We need the pressure tube of a small air cylinder, 10,000 a year. Datum: bore axis and front face.
- Length between the covers 38 mm; bore 16 mm; 10 bar; -20 to +80 °C.
- The piston's lip seal, 16.5 mm across on the piston before it is squeezed, enters from an end.
- Each cover has a 15.95 mm spigot with an O-ring, 16.4 mm across, starting 0.9 mm inside the joint.
- M6 x 0.75 screws clamp the covers and reach 9.1 mm in, on an 18 mm square: four at the rear, two in front at (-9, 9) and (9, -9).
- Guide rods of 4 mm slide in through the other two front corners, up to 27.8 mm deep.
- The covers are 29 mm square. Their switch slots continue along the barrel at left, right and below: mouth 5.5 mm, inside 6.9 mm, from 9.3 to 12.8 mm off the axis. Switches must sense a magnet in the bore.

The slots and outline are the same all along, so I use a hollow 6063-T6 extrusion and machine only the ends, bore and corners. It is 28.6 mm across, which keeps it 0.2 mm inside the covers on each side.

The slot floors leave 1.3 mm to the bore. At 10 bar that wall sees 1 × 8 / 1.3 = 6 MPa, and aluminium doesn't screen the magnet.

The bore is fine-bored and anodised. Each mouth opens at 30° to 17.0 mm, wider than the free seal, and the lead-in is 0.9 mm long, so it ends where the O-ring starts.

All four corner channels are drilled through at 5.3 mm. That is the tap's core size for M6 x 0.75, and it clears the guide rods by 0.65 mm all round. Threads are 12 mm deep for the 9.1 mm the screws need.

The part in CadQuery (millimetres):

```python
"""Barrel."""

import math
import cadquery as cq

BORE = 16
BARREL_L = 38
CORNER_PITCH = 18  # square of the cover screws and guide rods
BARREL_W = 28.6
SHOULDER_R = 10  # the sides curve in from the height of the corner holes
CORNER_R = 1
SLOT_ANGLES = (0, 180, 270)
SLOT_MOUTH = 5.5
SLOT_W = 6.9
SLOT_FLOOR = 9.3
SLOT_LIP = 12.8
SLOT_FLOOR_R = 0.9
SLOT_ROOT_R = 0.4
SLOT_LIP_R = 0.25
SLOT_MOUTH_R = 0.4
COLLAR_THREAD = (6, 0.75)
THREAD_LEAD = 0.2
CHANNEL_D = 5.3  # corner channels, drilled true to the bore at the tap's core size
CHANNEL_TAPPED = 12
BORE_LEAD = 0.9  # 30 degree lead-in, whose mouth is wider than the free piston seal and O-rings
TAN30 = math.tan(math.radians(30))
CORNER = CORNER_PITCH / 2
MOUNT_CORNERS = [(-CORNER, CORNER), (CORNER, -CORNER)]
GUIDE_CORNERS = [(CORNER, CORNER), (-CORNER, -CORNER)]
ALL_CORNERS = MOUNT_CORNERS + GUIDE_CORNERS


def section(width, length):
    """A length of the barrel's section, from z = 0 downward: a square with curved shoulders and three T-slots."""
    half = width / 2
    top = half - SHOULDER_R + math.sqrt(SHOULDER_R**2 - (half - CORNER) ** 2)
    mid_angle = math.asin((half - CORNER) / SHOULDER_R) / 2
    mid_x = half - SHOULDER_R + SHOULDER_R * math.cos(mid_angle)
    mid_y = CORNER + SHOULDER_R * math.sin(mid_angle)
    body = (
        cq.Workplane("XY")
        .moveTo(top, -half)
        .threePointArc((mid_x, -mid_y), (half, -CORNER))
        .lineTo(half, CORNER)
        .threePointArc((mid_x, mid_y), (top, half))
        .lineTo(-top, half)
        .threePointArc((-mid_x, mid_y), (-half, CORNER))
        .lineTo(-half, -CORNER)
        .threePointArc((-mid_x, -mid_y), (-top, -half))
        .close()
        .extrude(-length)
    )
    body = body.edges("|Z").filter(lambda e: math.isclose(abs(e.Center().y), half, abs_tol=1e-3)).fillet(CORNER_R)

    slot = (
        cq.Workplane("XY")
        .box(SLOT_LIP - SLOT_FLOOR, SLOT_W, length, centered=(False, True, False))
        .union(cq.Workplane("XY").box(half, SLOT_MOUTH, length, centered=(False, True, False)))
        .translate((SLOT_FLOOR, 0, -length))
    )
    for angle in SLOT_ANGLES:
        body = body.cut(slot.rotate((0, 0, 0), (0, 0, 1), angle))

    for out, across, radius in ((SLOT_FLOOR, SLOT_W, SLOT_FLOOR_R), (SLOT_LIP, SLOT_W, SLOT_ROOT_R),
                                (SLOT_LIP, SLOT_MOUTH, SLOT_LIP_R), (half, SLOT_MOUTH, SLOT_MOUTH_R)):
        body = (
            body.edges("|Z")
            .filter(lambda e: math.dist(sorted((abs(e.Center().x), abs(e.Center().y))), (across / 2, out)) < 1e-3)
            .fillet(radius)
        )
    return body


def turned(outline):
    """The solid of revolution about Z of an outline of (radius, z) points."""
    return cq.Workplane("XZ").polyline(outline).close().revolve(360, (0, 0), (0, 1))


def hole(d, depth, lead):
    """A hole from z = 0 downward, with a 45 degree lead-in and a flat floor."""
    return turned([(0, 0), (d / 2 + lead, 0), (d / 2, -lead), (d / 2, -depth), (0, -depth)])


def underside(depth):
    """The plane at that depth from which holes run upward."""
    return cq.Plane(origin=(0, 0, -depth), xDir=(1, 0, 0), normal=(0, 0, -1))


lead = BORE_LEAD * TAN30
bore = turned([(0, 0), (BORE / 2 + lead, 0), (BORE / 2, -BORE_LEAD), (BORE / 2, BORE_LEAD - BARREL_L),
               (BORE / 2 + lead, -BARREL_L), (0, -BARREL_L)])
channels = cq.Workplane("XY").pushPoints(ALL_CORNERS).circle(CHANNEL_D / 2).extrude(-BARREL_L)
thread = hole(COLLAR_THREAD[0], CHANNEL_TAPPED, THREAD_LEAD).val()

result = (
    section(BARREL_W, BARREL_L)
    .cut(bore)
    .cut(channels)
    .cut(cq.Workplane("XY").pushPoints(MOUNT_CORNERS).eachpoint(lambda loc: thread.moved(loc)))
    .cut(cq.Workplane(underside(BARREL_L)).pushPoints(ALL_CORNERS).eachpoint(lambda loc: thread.moved(loc)))
)
```
